The aluminium lid of a small vacuum chamber turns and lifts on this pin, which stays fixed to it. Measured down from the inner face of the lip in the lid's 8 mm seat, the seat is 5 mm deep; a greased bronze bush of 5 mm bore runs from 5.2 to 18.8 with the lid shut; a hub with a 3.5 mm bore must sit from 19.8 to 24.3, locked by an M2 screw; and a bench surface lies at 24.5. The lid rises 1 mm, pushed by a 7.6 mm coil spring under the pin's upper end, and when open it may be loaded with 40 N, 49 mm from the axis. About 100 pins a year are needed, for use in high vacuum.

Bending settles the material. The hand's load gives 40 × 49 = 1,960 N mm, which is 165 MPa in a 4.95 mm shank. Cold-drawn 316 yields at roughly 400 MPa, does not rust and outgasses little.

The pin is turned in one piece, then its head and shank are ground, since both fits are a matter of hundredths. The head is 8.015 mm across and 4.8 long: 0.015 mm of interference holds it in the seat, and its lower face stays 0.2 mm inside the lid, where the lift spring pushes on it. The shank has 0.05 mm of play in the bush.

At 19.8 mm the pin steps down to 3.47 mm. The step is a shoulder that sets the hub's height without measuring. The total length of 24.3 mm keeps the end 0.2 mm off the bench.

CAD program (OpenSCAD, mm):

```openscad
// Pivot pin, drawn upright with its hub end at z = 0; the lip that the brief measures down from is at z = PIN_L.

$fn = 96;

LID_T = 6;
BREAK = 0.2;
HEEL_Z = 1.5;
FACE_Z = 21;
DECK_Z = FACE_Z + LID_T;
HEAD_SUNK = 1;
// ground to suit its seat, and pressed into the lid up to its lip
HEAD_SEAT = 8;
HEAD_GRIP = 0.015;
HEAD_T = 4.8;
PIN_BORE = 5;
PIN_PLAY = 0.05;
PIN_Z = HEEL_Z + 0.2;  // with the lid shut, pin and hub stay clear of the bench, which lies at height HEEL_Z in the chamber and at z = -0.2 in this drawing
PIN_L = DECK_Z - HEAD_SUNK - PIN_Z;
HUB_L = 4.5;
HUB_BORE = 3.5;
HUB_PLAY = 0.03;

module pin() {
    head_r = (HEAD_SEAT + HEAD_GRIP) / 2;
    pin_r = (PIN_BORE - PIN_PLAY) / 2;
    hub_r = (HUB_BORE - HUB_PLAY) / 2;

    rotate_extrude()
        polygon([
            [0, 0],
            // hub end
            [hub_r - BREAK, 0],
            [hub_r, BREAK],
            [hub_r, HUB_L],
            // shank
            [pin_r - BREAK, HUB_L],
            [pin_r, HUB_L + BREAK],
            [pin_r, PIN_L - HEAD_T],
            // head
            [head_r, PIN_L - HEAD_T],
            [head_r, PIN_L - BREAK],
            [head_r - BREAK, PIN_L],
            [0, PIN_L]
        ]);
}

pin();
```
